Close the underside of a welding cart's tube frame and carry its equipment; 50 are needed a year. Measured from the cart's centre, the frame is 850 x 1,500 mm outside, of 40 mm square tube with 4 mm corner radii, with a middle rail along x = 0 from the front to a cross rail at y = 145. Posts 40 mm square rise at x = ±405 with y = -730, 145 and 730, and at x = 0 with y = -730 and 145. A 24 kg welder takes M6 screws from below at (260 ± 85, -238 ± 205), and a 9 kg controller at (-265 ± 55, -90 ± 150). A wire feeder is screwed to M6 rivet nuts in the rails, at x = -405 and -135 with y = 560 and 690; their 10 mm heads are set after the floor is in. Dust and spatter fall on it.

The floor has to close one large area round eight posts and hold about 33 kg between rails. One sheet of 2 mm DC01, laser cut and welded to the rails, does both and braces the frame against racking. Separate sheets for each bay would need more fitting and leave joints for dust.

It measures 842 x 1,492 mm. Each edge stops 4 mm inside the frame's outer face, where the tube's corner radius ends, so it lies on flat metal and leaves a ledge for the weld. The notches are 42 mm square, 1 mm clear of each post face, so the sheet drops over posts that welding has pulled slightly.

Eight 7.5 mm holes take the M6 screws of welder and controller, with 0.75 mm of play all round for the feet's tolerances. Four 13 mm holes lie over the feeder's rivet nuts: their 10 mm heads pass with 1.5 mm to spare, so the nuts can go in after the frame is coated.

The model, in build123d:

```python
"""Floor."""

import math
from build123d import *

RIVET_NUT_HEAD = 10
CART_W = 850
CART_L = 1500
FRAME_BOTTOM = 105
TUBE = 40
TUBE_R = 4
POST_X, POST_Y, MID_Y = (CART_W - TUBE) / 2, (CART_L - TUBE) / 2, 145
LOW_Z = FRAME_BOTTOM + TUBE / 2
LOW_TOP = LOW_Z + TUBE / 2
FLOOR_T = 2
SHEET_GAP = 1
PANEL_HOLE = 7.5
CORNERS = ((-1, -1), (1, -1), (1, 1), (-1, 1))
WELDER_AT = (260, -238)
WELDER_FEET = (170, 410)
CONTROLLER_AT = (-265, -90)
CONTROLLER_FEET = (110, 300)
FEEDER_AT = (-270, 625)
FEEDER_FEET = (130, 270)


def rectangle_of(size, x=0, y=0, z=0, down=False):
    return [Pos(x + i * size[0] / 2, y + j * size[1] / 2, z) * Rot(180 * down, 0, 0) for i, j in CORNERS]


def broken(points):
    """The corners of a section; (r, z, c) is chamfered by c."""
    out = []
    for before, p, after in zip(points[-1:] + points[:-1], points, points[1:] + points[:1]):
        if len(p) == 2:
            out.append(p)
        else:
            out += [tuple(p[i] + (q[i] - p[i]) * p[2] / math.dist(p[:2], q[:2]) for i in (0, 1)) for q in (before, after)]
    return out


def spun(points, mode=Mode.ADD):
    """Revolves a section (r, z) about z."""
    with BuildSketch(Plane.XZ) as section:
        Polygon(*broken(list(points)), align=None)
    return revolve(section.sketch, Axis.Z, mode=mode)


def revolved(points):
    with BuildPart() as part:
        spun(points)
    return part.part


def drill(holes):
    for pattern in holes:
        tool = revolved(pattern.section())
        with Locations(*pattern.places):
            add(tool, mode=Mode.SUBTRACT)


FEEDER_SCREWS = rectangle_of(FEEDER_FEET[::-1], *FEEDER_AT, LOW_TOP)


def flat(outline, thickness, holes=()):
    with BuildPart() as plate:
        extrude(outline, thickness)
        drill(holes)
    return plate.part


def field(x0, x1, y0, y1, corner=0, mode=Mode.ADD):
    with Locations(((x0 + x1) / 2, (y0 + y1) / 2)):
        return RectangleRounded(x1 - x0, y1 - y0, corner, mode=mode) if corner else Rectangle(x1 - x0, y1 - y0, mode=mode)


def pierce(points, d):
    with Locations(*points):
        Circle(d / 2, mode=Mode.SUBTRACT)


def spots(places, at=Pos()):
    """Where places fall on a sheet."""
    return [tuple((at.inverse() * p).position)[:2] for p in places]


def notch_posts(*centres):
    with Locations(*centres):
        Rectangle(TUBE + 2 * SHEET_GAP, TUBE + 2 * SHEET_GAP, mode=Mode.SUBTRACT)


UNIT_SCREWS = [p for size, at in ((WELDER_FEET, WELDER_AT), (CONTROLLER_FEET, CONTROLLER_AT)) for p in rectangle_of(size, *at, LOW_TOP, down=True)]
ALL_POSTS = [*((i * POST_X, y) for i in (-1, 1) for y in (-POST_Y, MID_Y, POST_Y)), (0, -POST_Y), (0, MID_Y)]

with BuildSketch() as outline:
    field(TUBE_R - CART_W / 2, CART_W / 2 - TUBE_R, TUBE_R - CART_L / 2, CART_L / 2 - TUBE_R)
    notch_posts(*ALL_POSTS)
    pierce(spots(UNIT_SCREWS), PANEL_HOLE)
    pierce(spots(FEEDER_SCREWS), RIVET_NUT_HEAD + 3)

result = flat(outline.sketch, FLOOR_T)
```
